Two UV-C tubes sit in a cassette that turns about an upright pivot. We need its backbone: it holds the tubes and throws their 254 nm light forward.

Datum is the pivot axis and the lower end plate's inner face; the upper end plate's is 637 above. Each plate is clamped to its pivot by two M4 screws, 20 each side of the axis and 13 behind it. The tubes stand 60 apart, 28 in front of the axis, centred at 328. Their holders are 20 high to the tube's centre, 438.5 apart, each with one screw and two wires. A ballast goes behind, held by two M3 screws from the front, on the middle line and 110 above and below the tubes' centre, and a lamp lead enters through the upper plate near the axis. Beyond each end of the tubes a sloped mirror is fixed to the front by two 2.9 mm tapping screws, 8 each side of the middle line, at 79.25 and 576.75.

All must turn within 81 mm of the axis. The cassette weighs 1.7 kg. At the end of its travel the motor pushes below with up to 2.5 N m while the stop acts above; an outer flap joined to both end plates shares that twist. Tubes are changed by hand. 900 a year.

Making the mirror the structure saves a separate frame. Polished aluminium returns 254 nm light far better than stainless steel, and 2 mm sheet is stiff enough to carry holders and ballast. It is laser-cut and bent.

The back is 104 mm wide and lies 8 mm in front of the axis, which puts the tubes at 28 on their holders. Wings go 22 mm out and 12 mm forward on each side to catch side light. Their tips stay within about 77 mm of the axis.

A tab 70 mm wide folds back at each end and lies on the end plate. Clinch nuts in it take the M4 screws, so plate, pivot and reflector clamp together. A 9 mm hole passes the lamp lead. The holders' wires pass through four 5 mm holes. Left sharp from the laser, their edges would chafe the insulation, so they are broken 0.5 mm on both faces; 1 mm of straight bore remains between.

Alone, this open section would twist about 8° under 2.5 N m, so it relies on the flap. The trough's long edges are broken 0.3 mm for hands changing tubes.

The part in CadQuery (millimetres):

```python
"""Reflector. The cassette's spine: a polished trough with a tab at each end.

The pivot is the z axis and the tubes face -y; z = 0 is the lower end plate's outer face, 6 below the brief's datum.
"""

import math
import cadquery as cq

CLEAR = {3: 3.4, 4: 4.5, 5: 5.5, 6: 6.6, 8: 9}  # ISO 273 medium
CLINCH_HOLE = {3: 4.2, 4: 5.4}  # for self-clinching nuts
PILOT = 2.3  # for 2.9 tapping screws
LEAD_IN = 0.5
EDGE_BREAK = 0.3  # on cut edges of sheet that a hand meets
BAY_Z = (416, 1069)
FLAP_GAP = 2
CASSETTE_Z, CASSETTE_H = BAY_Z[0] + FLAP_GAP, BAY_Z[1] - BAY_Z[0] - 2 * FLAP_GAP
END_T = 6
TUBE_Y, TUBE_GAP, TUBE_Z = -28, 60, 752 - CASSETTE_Z
HOLDER = (28, 11)
HOLDER_H = 20
HOLDER_FOOT = 12
HOLDER_SCREW = 17
HOLDER_GAP = 438.5  # 438 at the least with the screws' float; IEC 60081 allows a tube 437.4
SPINE_T, SPINE_Y, SPINE_W, SPINE_WING = 2, TUBE_Y + HOLDER_H, 104, (22, 12)
TAB_W, TAB_Y, PIVOT_SCREWS = 70, 24, [(-20, 13), (20, 13)]
WEDGE_LIP = 14
WEDGE_SCREW = 16
EAR = 10
TWIN_BALLAST = (40, 22, 210)
LEAD_WAY = 9
LEAD_WAY_Y = 2.5
WIRE_WAY, WIRE_BREAK = 5, 0.5  # holes for the holders' wires, and the break of their edges on both faces


def mirrored(half):
    """A whole outline from its right half."""
    return half + [(-x, y) for x, y in half[::-1]]


def drills(places, d):
    """Pins for holes through the spine's web, at (x, z)."""
    return (
        cq.Workplane("XZ", origin=(0, SPINE_Y, 0))
        .pushPoints(places)
        .circle(d / 2)
        .extrude(-(SPINE_T + 1))
    )


def ears(box):
    """Where the two screws of a unit with end flanges lie, along its length."""
    return [k * (box[2] + EAR) / 2 for k in (-1, 1)]


def holder_places(out):
    """Places on the four tube holders, out from their faces along the tubes."""
    return [(x * TUBE_GAP / 2, TUBE_Z + k * (HOLDER_GAP / 2 + out)) for x in (-1, 1) for k in (-1, 1)]


def wedge_heights():
    return CASSETTE_H - END_T - (TUBE_Z + HOLDER_GAP / 2 + HOLDER[1] + HOLDER_FOOT) - 1, TUBE_Z - HOLDER_GAP / 2 - HOLDER[1] - HOLDER_FOOT - END_T - 1


low, high, r = END_T, CASSETTE_H - END_T, SPINE_T
bend = math.atan2(SPINE_WING[1], SPINE_WING[0])
wing_x, wing_y = SPINE_W / 2 + SPINE_WING[0], SPINE_Y - SPINE_WING[1]

trough = (
    cq.Workplane("XY", origin=(0, 0, low + 2 * r + 1))
    .polyline(mirrored([
        (SPINE_W / 2 + SPINE_T * math.tan(bend / 2), SPINE_Y + SPINE_T),
        (wing_x + SPINE_T * math.sin(bend), wing_y + SPINE_T * math.cos(bend)),
        (wing_x, wing_y),
        (SPINE_W / 2, SPINE_Y),
    ]))
    .close()
    .extrude(high - low - 4 * r - 2)
)
# the four long cut edges
trough = trough.edges("|Z").filter(lambda e: e.Center().y < SPINE_Y - SPINE_T).chamfer(EDGE_BREAK)
trough = trough.edges("|Z").edges(">>Y[-2]").fillet(r)
trough = trough.edges("|Z").edges(">Y").fillet(r + SPINE_T)

tabs = (
    cq.Workplane("YZ")
    .polyline([
        (TAB_Y, high),
        (SPINE_Y, high),
        (SPINE_Y, low),
        (TAB_Y, low),
        (TAB_Y, low + SPINE_T),
        (SPINE_Y + SPINE_T, low + SPINE_T),
        (SPINE_Y + SPINE_T, high - SPINE_T),
        (TAB_Y, high - SPINE_T),
    ])
    .close()
    .extrude(TAB_W / 2, both=True)
)
tabs = tabs.edges("|X").edges("<<Y[-2]").fillet(2 * r - SPINE_T)
tabs = tabs.edges("|X").edges("<Y").fillet(2 * r)

spine = trough.union(tabs)
spine = spine.cut(cq.Workplane("XY").pushPoints(PIVOT_SCREWS).circle(CLINCH_HOLE[4] / 2).extrude(CASSETTE_H))
spine = spine.cut(cq.Workplane("XY").center(0, LEAD_WAY_Y).circle(LEAD_WAY / 2).extrude(CASSETTE_H))  # lamp lead

spine = spine.cut(drills(holder_places(HOLDER_SCREW), PILOT))
spine = spine.cut(drills(holder_places(HOLDER[1] / 2), WIRE_WAY))  # lamp wires
# sharp edges would chafe the wires
spine = (
    spine.edges("%CIRCLE")
    .filter(lambda e: abs(e.radius() - WIRE_WAY / 2) < 0.01)
    .chamfer(WIRE_BREAK)
)

upper, lower = [h - WEDGE_LIP / 2 + 1 for h in wedge_heights()]
wedge_z = [CASSETTE_H - END_T - LEAD_IN - upper, END_T + LEAD_IN + lower]
spine = spine.cut(drills([(k * WEDGE_SCREW / 2, z) for z in wedge_z for k in (-1, 1)], PILOT))
spine = spine.cut(drills([(0, TUBE_Z + z) for z in ears(TWIN_BALLAST)], CLEAR[3]))

result = spine
```
